Each arm of a rescue quadcopter rests at the hub on two of these supports, which hold the lower half of the arm. Sizes count from the arm's axis.

- Arm: octagonal laminate tube, 25 mm wide and 38 high, corners cut by 6 x 6, edges rounded by 3 mm, true within 0.2.
- Above: a matching upper half ends 0.3 mm above the axis. The halves must stay apart when tight.
- Two stainless M3 bolts with nylon locking patches come down through it, 16 mm either side of the axis, with their tips 10 mm below the axis.
- Below: the hub plate's face is 22.5 mm under the axis. Two stainless M3 screws with the same patches rise 7.5 mm out of it, also at 16 mm either side.
- The supports stand 56 and 106 mm from the hub's centre. The arm starts at 50 and the plate ends at 113.
- Load: up to 270 N down on the inner support, and 320 N pulling on the outer one's two bolts.
- Rain and salt spray.
- 400 a year.

The bolts pull with up to 160 N each and have to be undone for service, so the threads should be in metal. I mill the saddle from 6061-T6 flat bar, 8 mm thick, and leave it bare, since 6061 stands salt spray fairly well. Stainless bolts and screws would still corrode its threads in the salt and seize there, so they go in with copper-free anti-seize paste, renewed at each service. Greased threads shake loose more easily, so the nylon patches have to hold them; a bolt or screw that turns in freely by hand is replaced.

It is 40 mm wide and ends 0.3 mm below the axis, which leaves 0.6 mm between the halves. The seat is 25.5 mm wide, so the tube's sides have 0.25 mm of play each. The grip comes from the bottom flat and the two sloping facets, and a tube 0.2 off size is still held. Under the tube 3.5 mm of metal rests on the plate.

Bolts and screws share the same two lines, so each line is drilled from both ends and the drillings meet. The bolt tip stops 5 mm short of the screw tip. The bolt has 9.7 mm of thread, over three diameters. Inside corners of 2.6 mm let a 5 mm cutter through.

CAD program (CadQuery, mm):

```python
"""Root saddle, drawn upside down: y counts down from the arm's axis to the hub plate, and z runs along the arm."""

import cadquery as cq

PITCH = {2: 0.4, 2.5: 0.45, 3: 0.5}
BOOM_W = 25
BOOM_H = 38
BOOM_CUT = 6
CLAMP_T = 8
CLAMP_PLAY, CLAMP_ROUND, LEAD_IN = 0.25, 2.6, 0.5
CLAMP_GAP = 0.6  # the halves grip on flats and facets and stay apart on any boom within 0.2 of its size; their screws take 0.4 N m
ROOT_W = 40
ROOT_BOLT = 16
HUB_TOP = 25
HUB_T = 2.5
HUB_IN = HUB_TOP - HUB_T
SIDES = (1, -1)


def make_root_saddle():
    """A bridge over the boom, closed toward +y and parted at y = split."""
    split = CLAMP_GAP / 2
    w, h = BOOM_W / 2 + CLAMP_PLAY, BOOM_H / 2
    knee = h - BOOM_CUT - CLAMP_PLAY
    seat = [
        (BOOM_W / 2 - BOOM_CUT, h),
        (w, knee),
        (w, split + LEAD_IN),
        (w + LEAD_IN / 2, split),
    ]
    boom = (
        cq.Workplane("XY")
        .polyline(seat + [(-x, y) for x, y in reversed(seat)])
        .close()
        .extrude(CLAMP_T / 2, both=True)
        .edges("|Z")
        .filter(lambda e: e.Center().y > knee - 1)
        .fillet(CLAMP_ROUND)
    )
    body = (
        cq.Workplane("XY", origin=(0, (split + HUB_IN) / 2, 0))
        .box(ROOT_W, HUB_IN - split, CLAMP_T)
        .edges("|Z and >Y")
        .fillet(1)
        .edges("|Z and <Y")
        .fillet(LEAD_IN)
        .cut(boom)
    )
    drill = 3 - PITCH[3]
    return (
        body.copyWorkplane(cq.Workplane("XZ", origin=(0, split, 0)))
        .pushPoints([(s * ROOT_BOLT, 0) for s in SIDES])
        .cboreHole(drill, 3, 11.5, 14)
        .copyWorkplane(cq.Workplane("ZX", origin=(0, HUB_IN, 0)))
        .pushPoints([(0, s * ROOT_BOLT) for s in SIDES])
        .cboreHole(drill, 3, 9, 11.5)
    )


result = make_root_saddle()
```
